Design the shaft of a direct-drive drone motor. Heights are from the motor's mounting face.

- Runs in two sealed bearings, 25 mm bore, at 4 to 11 mm and 39 to 46 mm.
- Carries the rotor's bell, an aluminium part with a 25 mm bore from 46 to 56 mm, pressed on.
- The propeller hub sits on top of the bell and has a 28.5 mm bore that needs centring.
- In some motors a stationary tube, 19 mm outside, passes right through the shaft and must not touch it.
- Thrust of 230 N may pull the rotor off its bearings. A standard 25 x 1.2 mm circlip below the lower bearing is to hold it.
- Nothing may reach below the mounting face.
- Up to 2,500 rpm, outdoors. 240,000 a year.

The stationary tube decides the form. A 21 mm bore leaves 1 mm all round it, and with 25 mm bearings the wall is 2 mm. Turning from 420 stainless tube saves boring out solid bar. The steel resists rain and grinds well, so the bearing and bell seats are ground.

The bell's seat is 25.05 mm, slightly larger than the bearings', so the bell is held by a press fit while the bearings get an easier one.

A collar, 28.4 mm across and 2 mm high, lies on top of the bell. It stops the bell pulling off and centres the propeller hub's 28.5 mm bore.

At the other end a groove, 23.9 mm across and 1.3 mm wide, holds the circlip just under the lower bearing. There the wall is down to 1.45 mm, but 230 N over 102 mm² is only 2.3 MPa. The shaft ends 0.5 mm above the mounting face.

The part in CadQuery (millimetres):

```python
"""Motor shaft. Hollow, so that a stationary tube can pass through it."""

import cadquery as cq

HUB_TOP = 46
SHAFT_D, SHAFT_BORE, SHAFT_SEAT, SHAFT_END, COLLAR_D, COLLAR_H = 25, 21, 25.05, 0.5, 28.4, 2
BEARING_Z = (4, 39)
GROOVE_D = 23.9
GROOVE_W = 1.3
BELL_TOP = 56

r, bore, top = SHAFT_D / 2, SHAFT_BORE / 2, BELL_TOP + COLLAR_H

shaft = (
    cq.Workplane("XZ")
    .polyline([
        (bore, SHAFT_END),
        (r - 0.5, SHAFT_END),
        (r, SHAFT_END + 0.5),
        (r, HUB_TOP),
        (SHAFT_SEAT / 2, HUB_TOP + 0.5),
        (SHAFT_SEAT / 2, BELL_TOP),
        (COLLAR_D / 2, BELL_TOP),
        (COLLAR_D / 2, top),
        (bore, top),
    ])
    .close()
    .revolve(360, (0, 0, 0), (0, 1, 0))
)

groove = (
    cq.Workplane("XY", origin=(0, 0, BEARING_Z[0] - GROOVE_W))
    .circle(COLLAR_D / 2)
    .circle(GROOVE_D / 2)
    .extrude(GROOVE_W)
)

result = shaft.cut(groove)
```
